A servo reads its output angle with a potentiometer under the output gear. A link between the two is needed, 10,000 a year. Heights are from the mouth of the slot in the gear's underside.

- Slot: 5.0 × 3.2 mm with round ends, 1.6 mm deep, in steel.
- Sensor shaft: 2.5 mm across, 1.5 mm over two flats, reaching from below to 1.45 mm. Its tip is chamfered.
- A fixed post ends 0.2 mm below the slot's mouth and must not be touched.
- The two axes may be a few hundredths of a millimetre apart, and the shaft should be spared side load.
- It turns up to 90° each way at 1,111°/s against the sensor's drag only.
- Any slack becomes a position error, so there should be none in either fit.

Slack is the enemy here, not torque. Moulded acetal is slippery and gives a little, so crush ribs can take up the tolerances of both neighbours. Four ribs outside measure 3.3 mm across for the 3.2 mm slot. Four inside leave 1.4 mm for the 1.5 mm flats.

The piece is 1.6 mm high and fills the slot without standing out toward the post. Along the flats the hole is 2.8 mm long for a 2.5 mm shaft, so the shaft can float 0.15 mm each way in that direction. Across the flats only the ribs give.

One round end is cut off flat, 0.5 mm short of the slot's end. The gate sits there, and its stub stays clear of the steel. The upper edge is chamfered by 0.3 mm to lead the coupler into the slot.

CAD program (build123d, mm):

```python
"""Coupler. Keyed in the output gear's slot and on the flats of the sensor's shaft; crush ribs take the play out of both."""

from build123d import *

LEAD_IN = 0.3
CRUSH, CRUSH_R = 0.1, 0.3  # crush ribs: their interference, which inside is also the play between them, and their radius
COUPLER_L, COUPLER_W, COUPLER_H, COUPLER_FIT, COUPLER_RIB_PITCH = 5.0, 3.2, 1.6, 0.02, 1.4
GATE_FLAT = 0.5  # off one end of the coupler, so that its gate's vestige stands clear of the slot
POT_SHAFT_D = 2.5
POT_FLATS = 1.5


def flatted(d, flats):
    """A round with two flats, which lie along X."""
    with BuildSketch(mode=Mode.PRIVATE) as section:
        Circle(d / 2)
        Rectangle(d, flats, mode=Mode.INTERSECT)
    return section.sketch


with BuildPart() as coupler:
    with BuildSketch():
        SlotOverall(COUPLER_L + COUPLER_FIT, COUPLER_W + COUPLER_FIT)
        with Locations((COUPLER_L / 2, 0)):
            Rectangle(2 * GATE_FLAT, COUPLER_W, mode=Mode.SUBTRACT)
        with GridLocations(COUPLER_RIB_PITCH, COUPLER_W + CRUSH - 2 * CRUSH_R, 2, 2):
            Circle(CRUSH_R)
        add(flatted(POT_SHAFT_D + LEAD_IN, POT_FLATS + CRUSH), mode=Mode.SUBTRACT)
        with GridLocations(COUPLER_RIB_PITCH, POT_FLATS - CRUSH + 2 * CRUSH_R, 2, 2):
            Circle(CRUSH_R)
    extrude(amount=COUPLER_H)
    # lead-in toward the gear's slot; the sensor's shaft has its own
    with BuildSketch():
        SlotOverall(COUPLER_L + 2 * (COUPLER_H - LEAD_IN), COUPLER_W + 2 * (COUPLER_H - LEAD_IN))
    extrude(amount=COUPLER_H, taper=45, mode=Mode.INTERSECT)

result = coupler.part
```
